A camera in an aircraft's nose pans and tilts on two flat motors, each 28 × 15 mm with a 6 mm hollow shaft. This part joins them. Datum: the point where both axes cross, camera facing forward.

- Pan motor above: its turning face is at 28 mm, with four M2 on a 16 mm circle.
- Tilt motor on the left, from 12 to 27 mm: its fixed face is the outer one, with four M2 on 19 mm.
- Leads come down the pan shaft and go on to the tilt motor's centre.
- Pan must stop at ±93° on fixed 4 mm pegs at 17 mm radius, ±106.5° from forward, which hang down to 34 mm.
- Tilt must stop at 13° up and 93° down on two 4 mm pegs of the camera's cradle, at 17 mm radius, 83.5° and 216.5° up from forward, 12 to 15.6 mm left.
- A wall stands 33 mm behind the pan axis. Trim weights on it begin 28 mm to the left and stack up to 16 mm thick.
- A dome closes the nose: inside, a sphere of 57.9 mm radius about a point 23.3 mm behind the datum and 4 mm above it.
- Load: 3 N at landing. 200 a year.

The shape is an angle bracket with stops pointing two ways, and the load is small. Sintered PA12 makes it in one piece and adds little for the pan motor to turn.

A 3 mm top plate lies under the pan motor, and a 3 mm arm stands outside the tilt motor. A slanted piece joins them just clear of the tilt motor's rim. The arm's corners swing at 31.6 mm, which leaves 1.4 mm to the wall, 1.1 mm to a full stack of weights and 1.6 mm to the dome.

A 4 mm slot runs from the pan axis along the plate and down to the tilt axis, and the leads lie in it. Two strips of 8 mm remain. With 3 N acting 25 mm below the plate, they see about 3 MPa.

One 4 mm peg stands up in front at 17 mm radius and meets the fixed pegs. A lug under the plate, at the same radius, meets the cradle's pegs. All eight M2 heads are countersunk.

The part in CadQuery (millimetres):

```python
"""Gimbal yoke."""

import math
import cadquery as cq

PANCAKE_H = 15
STATOR_PCD = 19
ROTOR_PCD = 16
PLATE_T = 3
PAN_FACE = 28
TILT_FACE = 12
PEG_R = 17
PEG_D = 4
PEG_L = 3.6
TILT_LUG_AT = 70
M3_CLEAR = 3.4
SUNK = {2: (2.24, 1.2), 3: (3.36, M3_CLEAR / 2), 4: (4.48, 2.25)}  # ISO 10642: radius of the head and of the hole


def polar(r, angle):
    return r * math.cos(math.radians(angle)), r * math.sin(math.radians(angle))


def station(y):
    """A workplane square to Y at the given y; a section drawn on it is extruded toward +Y by a negative amount."""
    return cq.Workplane("XZ", origin=(0, y, 0))


TILT_OUT = TILT_FACE + PANCAKE_H
TILT_LUG = polar(PEG_R, 180 - TILT_LUG_AT)

under, out = PAN_FACE - PLATE_T, TILT_OUT + PLATE_T
head, clear = SUNK[2]

arm = (
    cq.Workplane("YZ")
    .polyline([(0, under), (TILT_FACE + 3, under), (TILT_OUT, 15), (TILT_OUT, 0), (out, 0), (out, 16.5), (TILT_FACE + 5, PAN_FACE), (0, PAN_FACE)])
    .close()
    .extrude(10, both=True)
)
pan_plate = (
    cq.Workplane("XY", origin=(0, 0, under))
    .circle(12)
    .extrude(PLATE_T)
    .moveTo(PEG_R / 2, 0)
    .rect(PEG_R, 2 * PEG_D)
    .extrude(PLATE_T)
    .moveTo(PEG_R, 0)
    .circle(PEG_D / 2)  # pan stop
    .extrude(PLATE_T + 10)
)

lug_x, lug_z = TILT_LUG
lug_h = under + 1 - lug_z
tilt_stop = (
    station(TILT_FACE + 0.4)
    .moveTo(lug_x, lug_z)
    .circle(PEG_D / 2)
    .extrude(-PEG_L - 2)
    .moveTo(lug_x, lug_z + lug_h / 2)
    .rect(PEG_D - 1, lug_h)
    .extrude(-PEG_L - 2)
)
tilt_plate = station(TILT_OUT).rect(20, 20).extrude(-PLATE_T).edges("|Y").fillet(3.5)

# slot for the leads
slot = cq.Workplane("XY").box(4, out + 5, PAN_FACE + 5, centered=(True, False, False)).translate((0, -3, -3))

yoke = arm.union(pan_plate).union(tilt_stop).union(tilt_plate).cut(slot)

# pan rotor screws, sunk from below
yoke = (
    yoke.copyWorkplane(cq.Workplane(cq.Plane((0, 0, under), (1, 0, 0), (0, 0, -1))))
    .polarArray(ROTOR_PCD / 2, 45, 360, 4)
    .cskHole(2 * clear, 2 * head, 90, depth=PLATE_T)
)
# tilt stator screws, sunk from outside
yoke = (
    yoke.copyWorkplane(cq.Workplane("ZX", origin=(0, out, 0)))
    .polarArray(STATOR_PCD / 2, 45, 360, 4)
    .cskHole(2 * clear, 2 * head, 90, depth=PLATE_T)
)

result = yoke
```
